The fixed foot of a passenger robot arm carries everything that turns above it. Datum: the turning axis, with z = 0 on the pedestal.

- Pedestal: eight M24 anchors at radius 478 mm, 9° each side of the diagonals; 16 mm pins at y = ±346.
- Top, z = 400: a reducer with a 470 mm body reaching 70 mm down, twenty M20 screws on a 522 mm circle and a 12 mm pin at radius 261, 0°. Three M20 screws for a stop ring at radius 315, at 0, 120 and 240°.
- A sheet drum of 433 mm inner radius, held by eight M6 screws at z = 143, at ±8.4, ±58.1, ±107.9 and ±157.6°. Cables roll inside it beyond radius 380, above z = 180.
- A box on x = -510: M8 at y = 0 and ±60, z = 104. Earth screw M8 on the drum's radius, 180°, z = 143.
- M12 oil drain at 171°, z = 195.
- Loads: 65 kN m overturning, 44 kN m about the axis.
- 25 a year.

The load wants a wide foot and a stiff path up to the reducer, and the cables want a slim waist. A hollow cone on a broad flange gives both. At 25 a year I sand-cast it upright in ductile iron.

The cone's wall is about 25 mm and stays inside the cable loop. At the top it turns inward to a ring 46 mm thick, which has room for 40 mm of M20 thread. Overturning puts about 65 / (8 × 0.478 / 2) = 34 kN on the worst anchor. Each anchor has its own boss, with a seat sunk to 48 mm above the pedestal, and eight radial ribs tie the hollow foot together.

An upstanding lip on the foot is machined to 433 mm radius for the drum, and a lug behind it takes the box. Foot, top face and reducer bore are machined from 4 mm of stock; the cast skin that remains is painted.

The part in build123d (millimetres):

```python
"""Base."""

import math
from collections import namedtuple
from functools import cache
from build123d import *

PITCH = {3: 0.5, 4: 0.7, 5: 0.8, 6: 1, 8: 1.25, 10: 1.5, 12: 1.75, 16: 2, 20: 2.5}
TAP_DRILL = {3: 2.5, 4: 3.3, 5: 4.2, 6: 5, 8: 6.8, 10: 8.5, 12: 10.2, 16: 14, 20: 17.5}
WAYS = {"+X": (1, 0, 0), "-X": (-1, 0, 0), "+Y": (0, 1, 0), "-Y": (0, -1, 0), "+Z": (0, 0, 1), "-Z": (0, 0, -1)}
Holes = namedtuple("Holes", "name mouths d depth thread seat ream", defaults=(0, None, False))
Bore = namedtuple("Bore", "name mouth d depth lead_in", defaults=(1,))


def sin(angle):
    return math.sin(math.radians(angle))


def cos(angle):
    return math.cos(math.radians(angle))


def polar(radius, angle, centre=(0, 0)):
    return centre[0] + radius * cos(angle), centre[1] + radius * sin(angle)


def circle(count, pcd, centre=(0, 0)):
    """A bolt circle that straddles both centre lines."""
    return [polar(pcd / 2, 360 * (k + 0.5) / count, centre) for k in range(count)]


def grid(us, vs):
    return [(u, v) for u in us for v in vs]


def spot(side, level, u=0, v=0):
    """The plane at a level that looks toward a side; u and v are the other two coordinates, in their order."""
    origin = {"X": (level, u, v), "Y": (u, level, v), "Z": (u, v, level)}[side[1]]
    return Plane(origin, (0, 1, 0) if side[1] == "X" else (1, 0, 0), WAYS[side])


def on(side, level, points):
    return [spot(side, level, *p) for p in points]


def radial(axis, level, radius, angle, centre=(0, 0)):
    """The plane that looks away from an axis, at a radius and angle about it."""
    origin = spot("+" + axis, level, *polar(radius, angle, centre)).origin
    return Plane(origin, WAYS["+" + axis], origin - spot("+" + axis, level, *centre).origin)


def tapped(name, mouths, size, thread, seat=None):
    return Holes(name, mouths, size, thread + 3 * PITCH[size], thread, seat)


def tapped_through(name, mouths, size, depth, seat=None):
    return Holes(name, mouths, size, depth + 4 * PITCH[size], depth + 2 * PITCH[size], seat)


def reamed(name, mouths, d, depth):
    return Holes(name, mouths, d, depth, ream=True)


STOCK = 4
DRAFT = 1.5
SEAT_PLAY = (0.12, 0.2)  # milled pilots, to 200 across and over
Reducer = namedtuple("Reducer", "ratio flange_d flange body_d back front out out_d race_d core_d case_bolts out_bolts kg")
Bolts = namedtuple("Bolts", "size points dowel", defaults=(None,))
REDUCERS = {
    "A1": Reducer(260, 570, 50, 470, 70, 145, 170, 420, 430, 366, Bolts(20, circle(20, 522)),
                  Bolts(20, [polar(160, side + a) for side in (60, 150, 240, 330) for a in (-22.5, -7.5, 7.5, 22.5)], polar(160, 15)), 245),
    "A2": Reducer(260, 490, 40, 410, 95, 70, 85, 360, 376, 316, Bolts(16, circle(20, 452)), Bolts(20, circle(16, 290), (145, 0)), 165),
    "A3": Reducer(260, 400, 35, 330, 85, 52, 68, 290, 302, 254, Bolts(16, circle(16, 366)), Bolts(20, circle(12, 230), (115, 0)), 102),
    "A4": Reducer(235, 284, 28, 236, 70, 38, 48, 220, 224, 190, Bolts(10, circle(16, 262)),
                  Bolts(16, [polar(95, side + a) for side in (90, 270) for a in (-36, -12, 12, 36)], (95, 0)), 34),
    "A5": Reducer(235, 240, 16, 200, 6, 91, 101, 176, 188, 170, Bolts(8, circle(24, 222)),
                  Bolts(12, [polar(75, 20 * k) for k in range(1, 18)], (75, 0)), 22),
    "A6": Reducer(150, 240, 16, 200, 65, 30, 40, 176, 184, 152, Bolts(8, circle(12, 222)), Bolts(10, circle(12, 150), (75, 0)), 22),
}
R1, R2, R3, R4, R5, R6 = REDUCERS.values()
DOWEL_D = 12
PLUG_THREAD = 12


def unit_seat(d):
    return d + SEAT_PLAY[d > 200]


def case_holes(reducer, side, level, centre=(0, 0), engaged=2):
    size, points, _ = reducer.case_bolts
    return tapped("reducer case", on(side, level, [(u + centre[0], v + centre[1]) for u, v in points]), size, engaged * size)


def case_radius(reducer):
    return math.hypot(*reducer.case_bolts.points[0])


def case_dowel(reducer, side, level, centre=(0, 0)):
    return reamed("reducer case dowel", on(side, level, [polar(case_radius(reducer), 0, centre)]), DOWEL_D, 15)


FOOT_R, BASE_TOP, BASE_TOP_R = 525, 400, 347
DRUM_R = 433
DRUM_FROM = 127
DRUM_TO = 570
DRUM_GAP = 14
DRUM_ARC = 180 - DRUM_GAP - 0.2
DRUM_SCREWS, DRUM_SCREW_Z = [DRUM_ARC * f for f in (-0.45, -0.15, 0.15, 0.45)], 143
DRUM_TURNS = [(180 - DRUM_GAP) / 2, -(180 - DRUM_GAP) / 2]
DRUM_ANGLES = [turn + a for turn in DRUM_TURNS for a in DRUM_SCREWS]
BASE_SECTION = [(FOOT_R, -STOCK), (FOOT_R - 2, 72, 20), (438, 122, -3), (437, 160, -2), (415, 160, -2), (413, 112, -7), (356, 112, -10),
                (BASE_TOP_R, BASE_TOP + STOCK), (0, BASE_TOP + STOCK), (0, -STOCK)]
BASE_ROOM = [(0, -60), (329, -60), (333, -STOCK), (324, 354, -16), (232, 354, -3), (231, BASE_TOP + STOCK), (227, 450), (0, 450)]
FOOT_ROOM = [(362, -60), (358, -STOCK), (361, 88, -8), (440, 88, -6), (500, 52, -5), (502, -STOCK), (498, -60)]
ANCHORS = [polar(478, corner + a) for corner in (45, 135, 225, 315) for a in (-9, 9)]  # for M24
ANCHOR_BOSS_R, ANCHOR_POCKET_R, ANCHOR_SEAT = 42, 29, 48
FOOT_RIBS, FOOT_RIB = 8, [(345, -10), (510, -10), (510, 10), (345, 10)]
BOX_X, BOX_LUG = -510, [(-514, -95, 6), (-488, -95, 6), (-488, 95, 6), (-514, 95, 6)]
BOX_LUG_FROM, BOX_LUG_TO, BOX_SCREWS = 78, 128, grid((-60, 0, 60), (104,))
TRAIL_R, TRAIL_PINS = 315, (0, 120, 240)
BASE_BORE = Bore("A1 reducer seat", spot("+Z", BASE_TOP), unit_seat(R1.body_d), 48)
DRAIN_ANGLE, DRAIN_Z, DRAIN_WALL = 171, 195, (327, 354)
BASE_PINS = [Bore("locating pin's seat", mouth, 16, 25) for mouth in on("-Z", 0, [(0, 346), (0, -346)])]
BASE_HOLES = {
    "anchors": Holes("anchors", on("+Z", ANCHOR_SEAT, ANCHORS), 25, ANCHOR_SEAT + STOCK + 1, seat=(50, 6)),
    "case": case_holes(R1, "+Z", BASE_TOP),
    "case dowel": case_dowel(R1, "+Z", BASE_TOP),
    "drain": tapped_through("oil drain", [radial("Z", DRAIN_Z, DRAIN_WALL[1], DRAIN_ANGLE)], PLUG_THREAD, DRAIN_WALL[1] - DRAIN_WALL[0]),
    "trail": tapped("trailing stop", on("+Z", BASE_TOP, [polar(TRAIL_R, a) for a in TRAIL_PINS]), 20, 30),
    "drum": tapped_through("drum", [radial("Z", DRUM_SCREW_Z, DRUM_R, a) for a in DRUM_ANGLES], 6, 19),
    "earth": tapped_through("earth screw", [radial("Z", DRUM_SCREW_Z, DRUM_R, 180)], 8, 19),
    "box": tapped("connector box", on("-X", BOX_X, BOX_SCREWS), 8, 14),
}


def outline(corners):
    """The lines and arcs round a list of corners, each as (start, end, a point between or None)."""
    turns = []
    for k, corner in enumerate(corners):
        here, size = Vector(corner[:2]), corner[2] if len(corner) > 2 else 0
        back, ahead = ((Vector(corners[i % len(corners)][:2]) - here).normalized() for i in (k - 1, k + 1))
        half = back.get_angle(ahead) / 2
        leg = size * cos(half) / sin(half) if size > 0 else -size
        between = here + (back + ahead).normalized() * (size / sin(half) - size) if size > 0 else None
        turns.append((here + back * leg, here + ahead * leg, between))
    sides = [(a[1], b[0], None) for a, b in zip(turns, turns[1:] + turns[:1])]
    return [s for pair in zip(turns, sides) for s in pair if (s[0] - s[1]).length > 1e-6]


def sketch(segments):
    return Face(Wire([Edge.make_three_point_arc(a, between, b) if between else Edge.make_line(a, b) for a, b, between in segments]))


def polygon(corners):
    return sketch(outline(corners))


def disc(radius, centre=(0, 0)):
    return Face(Wire.make_circle(radius, Plane((*centre, 0))))


def box_corners(us, vs, radius=0):
    return [(us[0], vs[0], radius), (us[1], vs[0], radius), (us[1], vs[1], radius), (us[0], vs[1], radius)]


def prism(face, axis, start, end, taper=0, mode=Mode.ADD):
    """Extrudes a sketch along X, Y or Z between two levels, narrowing by the taper."""
    plane = {"X": Plane.YZ.offset(start), "Y": Plane.XZ.offset(-start), "Z": Plane.XY.offset(start)}[axis]
    way, face = Vector(WAYS["+" + axis]) * math.copysign(1, end - start), plane * face
    return extrude(face if face.normal_at().dot(way) > 0 else -face, abs(end - start), way, taper=taper, mode=mode)


def turn(corners, at=Plane.XY, mode=Mode.ADD):
    """Revolves a half section of (radius, height) corners about a plane's normal."""
    return revolve(Plane(at.origin, at.x_dir, -at.y_dir) * polygon(corners), Axis(at.origin, at.z_dir), mode=mode)


def ring(bore, d, start, end, at=Plane.XY, mode=Mode.ADD):
    return turn([(bore / 2, start), (d / 2, start), (d / 2, end), (bore / 2, end)], at, mode)


def hole_shape(holes):
    core = TAP_DRILL[holes.d] / 2 if holes.thread else holes.d / 2
    mouth = [(0, holes.seat[1]), (holes.seat[0] / 2, holes.seat[1]), (holes.seat[0] / 2, 0)] if holes.seat else [(0, 0)]
    thread = [(holes.d / 2, -holes.thread), (core, -holes.thread)] if holes.thread else []
    floor = [(0, -holes.depth)] if holes.d > 25 else [(core / 2, -holes.depth), (0, -holes.depth - 0.3 * core)] if holes.ream else [(0, -holes.depth - 0.6 * core)]
    return Solid.revolve(Plane.XZ * polygon([*mouth, (holes.d / 2, 0), *thread, (core, -holes.depth), *floor]), 360, Axis.Z)


def drill(*patterns):
    add([mouth.location * tool for holes in patterns for tool in [hole_shape(holes)] for mouth in holes.mouths], mode=Mode.SUBTRACT)


def bore(*bores):
    for seat in bores:
        r, c = seat.d / 2, seat.lead_in
        turn([(0, 0), (r + c, 0), (r, -c), (r, -seat.depth), (0, -seat.depth)], seat.mouth, Mode.SUBTRACT)


def face_off(plane, d, height=3 * STOCK):
    """Machines a round pad down to a plane."""
    ring(0, d, 0, height, plane, Mode.SUBTRACT)


def turned(corners, *patterns):
    with BuildPart() as piece:
        turn(corners)
        if patterns:
            drill(*patterns)
    return piece.part


@cache
def base_outer():
    with BuildPart() as outer:
        turn(BASE_SECTION)
        prism(polygon(BOX_LUG), "Z", 60, BOX_LUG_TO, DRAFT)
        for anchor in ANCHORS:
            prism(disc(ANCHOR_POCKET_R + 2, anchor), "Z", 125, ANCHOR_SEAT + STOCK, DRAFT, Mode.SUBTRACT)
    return outer.part


@cache
def base_cores():
    """The room under the reducer, and the pockets between the foot's ribs."""
    with BuildPart() as foot_room:
        turn(FOOT_ROOM)
        for anchor in ANCHORS:
            prism(disc(ANCHOR_BOSS_R + 2, anchor), "Z", 90, -STOCK, DRAFT, Mode.SUBTRACT)
        for k in range(FOOT_RIBS):
            prism(Rot(0, 0, 360 * k / FOOT_RIBS) * polygon(FOOT_RIB), "Z", 95, -STOCK, DRAFT, Mode.SUBTRACT)
    return turned(BASE_ROOM), foot_room.part


with BuildPart() as base:
    add(base_outer())
    add(base_cores(), mode=Mode.SUBTRACT)
    face_off(spot("-Z", 0), 2 * FOOT_R + 20)
    face_off(spot("+Z", BASE_TOP), 2 * BASE_TOP_R + 16)
    ring(2 * DRUM_R, 2 * DRUM_R + 30, DRUM_FROM - 1, DRUM_TO, mode=Mode.SUBTRACT)
    prism(polygon(box_corners((BOX_X - 20, BOX_X), (-120, 120))), "Z", BOX_LUG_FROM, DRUM_TO, mode=Mode.SUBTRACT)
    bore(BASE_BORE, *BASE_PINS)
    drill(*BASE_HOLES.values())

result = base.part
```
